A robot gripper needs a frame, 100 a year, that fixes two 10 x 10 mm rails, 150 long, to its servo. From the tool flange, with x outward, y along the rails and z upright, the rails' centres lie at x = 64.5, z = ±15, with 3.2 mm cross holes at y = ±66; the servo case is 28.5 mm wide, reaches from z = 11.25 to -35.25 and ends at x = 41, and sits in a bracket 32.7 mm wide outside, with M2.5 side holes at x = 30, z = -4 and -28. A crank of 24.5 mm radius turns between x = 43 and 49, its links move out to 53.5, the sliding jaws' pivot screws must be reached from behind at y = ±43.5, and the hand carries 0.75 kg at x = 107.

The frame has to reach round the servo and past a moving crank, which suits sintered PA12. Its back plate is 4 mm thick and lies at x = 37 to 41, 2 mm behind the crank, with an opening that the servo passes through.

Two 3 mm lugs reach back over the bracket. Four screws hold them, and the payload, 7.4 N at 77 mm, asks only some 12 N of each. Aluminium sleeves bedded in 4.6 mm holes take their clamp force, so that the frame can't creep loose on the servo.

At each end a 4 mm wall and two posts carry the rails at x = 59.5. A tongue 19.85 mm high fits the 20 mm between the rails and keeps them parallel. The M3 rail screws go right through to lock nuts behind; they do clamp nylon, and the lock nuts keep them from turning if the clamping fades. Two 9 mm holes let a driver reach the pivot screws.

CAD program (CadQuery, mm):

```python
"""Rail holder."""

import cadquery as cq

JAW = 43.5
CLEAR = {2: 2.2, 2.5: 2.8, 3: 3.4, 4: 4.5, 5: 5.5}
FIT = 0.15
BRACKET_PLAY = 0.1
SLEEVE = dict(shank=4.25, bore=2.8, length=2.5, flange=7, edge=0.15)
SLEEVE_L = SLEEVE["length"]
SLEEVE_POCKET = SLEEVE["flange"] + 0.4
SLEEVE_HOLE, SLEEVE_BED = 4.6, 0.2
SLEEVE_FLOOR = SLEEVE_L - SLEEVE_BED
SMALL = dict(width=28.5, length=46.5, depth=34, nose=11.25, corner=2.5, seams=(7, 26), horn=20.5, horn_t=2, boss=8, boss_h=2, shaft=10, circle=16, horn_m=2,
             side_x=(-4, -28), side_depth=(11, 23), socket=(-27, 30.5))  # XM430
SEAM = 0.4
SMALL_TAIL = SMALL["length"] - SMALL["nose"]
THIN = 2
BRACKET_GRIP = THIN + BRACKET_PLAY
GRIP_HORN = 43
HOLDER_X, HOLDER_T, HOLDER_W, HOLDER_H, HOLDER_END, HOLDER_POST, HOLDER_LUG = 37, 4, 141, 40, 4, 9, 3
HOLDER_WINDOW, HOLDER_KEEL, HOLDER_RIM = (9, 18), 3, 5.5
HOLDER_WAIST, HOLDER_WAIST_R = 1.5, 20
ACCESS_Y, ACCESS_D = JAW, 9  # for the carriages' pivot screws and their driver
RAIL = 10
RAIL_X = 64.5
RAIL_Z = 15
NUT_SEAT = 1.5
RAIL_SEAT = RAIL_X - RAIL / 2
RAIL_SCREW_Y = (HOLDER_W - HOLDER_POST) / 2


def both_sides(half):
    """Completes an outline from its half at positive u."""
    return [*half, *[(-u, v) for u, v in reversed(half)]]


SIDES = (1, -1)
GRIP_SCREW_X = [GRIP_HORN - SMALL["horn_t"] - deep for deep in SMALL["side_depth"]]
RAIL_SCREWS = [(a * RAIL_SCREW_Y, b * RAIL_Z) for a in SIDES for b in SIDES]

w, h, back = HOLDER_W / 2, HOLDER_H / 2, cq.Plane.named("YZ", (HOLDER_X, 0, 0))
case, bracket, keel = SMALL["width"] / 2 + 2 * FIT, SMALL["width"] / 2 + BRACKET_GRIP, -SMALL_TAIL - HOLDER_KEEL
lug, lug_x, key = bracket + HOLDER_LUG, GRIP_SCREW_X[0] - HOLDER_RIM, RAIL_Z - (RAIL + FIT) / 2
screws = [(GRIP_SCREW_X[0], z) for z in SMALL["side_x"]]

holder = cq.Workplane(back).polyline(both_sides([(lug, keel), (w, -h), (w, h)])).close().extrude(HOLDER_T)

# lugs over the bracket's cheeks
holder = holder.union(
    cq.Workplane(back)
    .pushPoints([(s * (bracket + lug) / 2, (keel + SMALL["nose"]) / 2) for s in SIDES])
    .rect(HOLDER_LUG, SMALL["nose"] - keel)
    .extrude(lug_x - HOLDER_X)
)

for s in SIDES:
    rib = (
        cq.Workplane("XY", origin=(0, 0, -RAIL_Z))
        .polyline([(HOLDER_X, s * lug), (lug_x, s * lug), (HOLDER_X, s * (w - HOLDER_POST * 2))])
        .close()
        .extrude(-HOLDER_LUG)
    )
    end_wall = (
        cq.Workplane(back)
        .center(s * (w - HOLDER_END / 2), 0)
        .rect(HOLDER_END, HOLDER_H)
        .extrude(RAIL_SEAT - HOLDER_X)
    )
    # spaces the rails
    spacer = (
        cq.Workplane("ZX", origin=(0, s * (w - HOLDER_END / 2), 0))
        .polyline(both_sides([(key, RAIL_SEAT), (key, RAIL_X - 2), (key - 1, RAIL_X)]))
        .close()
        .extrude(HOLDER_END / 2, both=True)
    )
    holder = holder.union(rib).union(end_wall).union(spacer)

# posts under the rails
holder = holder.union(
    cq.Workplane(back).pushPoints(RAIL_SCREWS).rect(HOLDER_POST, RAIL).extrude(RAIL_SEAT - HOLDER_X)
)

window = (
    cq.Workplane("XZ")
    .center(HOLDER_X + HOLDER_T + HOLDER_WINDOW[0] / 2, 0)
    .rect(*HOLDER_WINDOW)
    .extrude(w, both=True)
)
holder = holder.cut(window)

# the posts are waisted
waist_x = (HOLDER_X + HOLDER_T + RAIL_SEAT) / 2
waist_half = (HOLDER_WAIST_R**2 - (HOLDER_WAIST_R - HOLDER_WAIST) ** 2) ** 0.5
for s in SIDES:
    waist = (
        cq.Workplane("XZ")
        .moveTo(waist_x - waist_half, s * h)
        .threePointArc((waist_x, s * (h - HOLDER_WAIST)), (waist_x + waist_half, s * h))
        .close()
        .extrude(w, both=True)
    )
    holder = holder.cut(waist)

# seam along the back plate
for s in SIDES:
    seam = cq.Workplane("XY").box(SEAM, 2 * SEAM, HOLDER_H).translate((HOLDER_X + HOLDER_T - SEAM / 2, s * w, 0))
    holder = holder.cut(seam)

case_bottom, case_top = -SMALL_TAIL - 2 * FIT, SMALL["nose"] + 2 * FIT
opening = (
    cq.Workplane(back)
    .center(0, (case_bottom + case_top) / 2)
    .rect(2 * case, case_top - case_bottom)
    .extrude(HOLDER_T)
    .edges("|X")
    .fillet(SMALL["corner"])
)
holder = holder.cut(opening)

holder = holder.cut(cq.Workplane("XZ").pushPoints(screws).circle(SLEEVE_HOLE / 2).extrude(lug, both=True))
for s in SIDES:
    pockets = (
        cq.Workplane("XZ", origin=(0, s * lug, 0))
        .pushPoints(screws)
        .circle(SLEEVE_POCKET / 2)
        .extrude(s * (HOLDER_LUG - SLEEVE_FLOOR))
    )
    holder = holder.cut(pockets)

holder = holder.union(
    cq.Workplane(back).pushPoints(RAIL_SCREWS).circle((HOLDER_POST - 1) / 2).extrude(-NUT_SEAT)
)
holder = holder.cut(
    cq.Workplane(back).pushPoints(RAIL_SCREWS).circle(CLEAR[3] / 2).extrude(RAIL_SEAT - HOLDER_X, both=True)
)
holder = holder.cut(
    cq.Workplane(back).pushPoints(both_sides([(ACCESS_Y, 0)])).circle(ACCESS_D / 2).extrude(HOLDER_T)
)

result = holder
```
